- Shuts one of two filler necks on a drone's 10 litre spray tank. Opened and shut by gloved hand many times a day.
- Datum: mouth of the neck, on its axis, which leans 25 degrees outward.
- Neck: 82 mm outside, 72 mm opening. Its thread is a single ridge, 85.6 mm over the crest, 5 mm pitch, 1.4 turns, starting 14 mm below the mouth.
- Flat seal ring: 84 × 73 × 2 mm, squeezed to 1.7 mm, to stay in the cap when it is off.
- Air must enter as up to 5 litres a minute are pumped out, and no liquid may leave. A bought umbrella valve does this: 6 mm hole, 3 mm wall, 16 mm flap inside, stem 3 mm proud outside.
- The tank's carrying handle stands 58 mm inboard of the datum.
- Pesticide, fertiliser, sun.
- 6,000 a year.

Polypropylene resists the chemicals and moulds well in a plain cap shape. An unscrewing core would be costly at 6,000 a year, so the bore comes out plain and a lathe cuts the thread.

The bore is 83.2 mm, 1.2 mm a side smaller than the neck's crest, which gives the thread its hold. The seal ring is slightly larger than the bore and stays in by itself. An 18 mm skirt covers the whole ridge. Eight round ribs and two bars on top give a wet glove something to turn. At its foot the cap is 96.6 mm across, which still clears the handle.

The top rises 4 mm in the middle, with the valve at its centre. Four 2 mm holes under the flap pass 5 L/min at 83 cm³/s / 12.6 mm² = 6.6 m/s, so the holes hardly throttle the pump. A ring 3 mm high guards the valve's stem.

The model, in CadQuery:

```python
"""Filler cap. z = 0 is its sealing face, 1.7 mm above the neck's mouth; z points out of the neck."""

import math
import cadquery as cq

DRAFT = 0.6
WALL = 3
NECK_D = 86
NECK_PITCH = 5
RIDGE_START, CAP_BORE, GROOVE_END = -14, 1.4, -7.5
CAP_H = 21
CAP_CROWN = 4
SEAL_SET = 1.7
VENT_D = 6
VENT_HOLES_R = 5.6


def tan(angle):
    return math.tan(math.radians(angle))


def turned(profile):
    """A profile of (radius, height) revolved about the z axis."""
    return cq.Workplane("XZ").polyline(profile).close().revolve(360, (0, 0, 0), (0, 1, 0))


def lean(high):
    return high * tan(DRAFT)


def vent_holes(deep):
    """The seat of an umbrella valve, and four holes under its umbrella."""
    seat = cq.Workplane("XY").circle(VENT_D / 2).extrude(deep)
    holes = cq.Workplane("XY").polarArray(VENT_HOLES_R, 45, 360, 4).circle(1).extrude(deep)
    return seat.union(holes)


def cap_thread(d, turns, start, base, crest):
    """A ridge or groove of NECK_PITCH; base and crest are distances from the diameter d, each with its half width."""
    (r0, w0), (r1, w1) = base, crest
    section = [(d / 2 + r, start + z) for r, z in ((r0, -w0), (r1, -w1), (r1 + 0.04 * (r1 - r0), 0), (r1, w1), (r0, w0))]
    path = cq.Wire.makeHelix(NECK_PITCH, turns * NECK_PITCH, d / 2, cq.Vector(0, 0, start))
    thread = cq.Workplane("XZ").polyline(section).close().sweep(path, isFrenet=True)
    return thread.rotate((0, 0, 0), (0, 0, 1), 20)


def screw_cap(d, ribs, crown):
    """Its sealing face lies on z = 0; its thread overlaps the neck's ridge by 1.2 mm."""
    r, high = d / 2, CAP_H - WALL
    bore, start = r - CAP_BORE, RIDGE_START - SEAL_SET - NECK_PITCH + 0.25
    body = turned([(0, WALL + crown), (0.3 * r, WALL + crown), (0.6 * r, WALL + 0.7 * crown), (r - 2, WALL), (r + 1.4, 1.8), (r + 2.8, -1), (r + 3.2, 4 - high), (r + 5.2, 3 - high), (r + 5.3, -high), (0, -high)])

    rib_h = high - 6
    rib = cq.Solid.makeCone(7.4 / 2, 7.4 / 2 - rib_h * tan(3), rib_h)
    body = body.union(
        cq.Workplane("XY", origin=(0, 0, 2 - high))
        .polarArray(r + 0.8, 0, 360, ribs)
        .eachpoint(lambda loc: rib.moved(loc))
    )

    body = body.cut(turned([(0, crown), (0.3 * r, crown), (0.6 * r, 0.7 * crown), (r - 6.5, 0), (bore, 0), (bore + lean(high), 1 - high), (bore + 1, -high), (0, -high)]))

    # cut on the lathe, not unscrewed from the core
    for z in (start + k * NECK_PITCH for k in range(3)):
        body = body.cut(cap_thread(d, min(1, (GROOVE_END - z) / NECK_PITCH), z, (-1.7, 1.7), (0.4, 0.5)))
    return body


top = CAP_CROWN + WALL
grips = (
    cq.Workplane("XY", origin=(0, 0, top - 3.4))
    .placeSketch(cq.Sketch().push([(20, 0), (-20, 0)]).rect(22, 2.6).reset().vertices().fillet(1))
    .extrude(3.4 + 1.5, taper=3)
)

cap = (
    screw_cap(NECK_D, 8, CAP_CROWN)
    .union(grips)
    .union(turned([(8, top - 1), (8.2, top + 3), (10, top + 3), (11, top - 1)]))
    .cut(vent_holes(top + 1))
)

result = cap
```
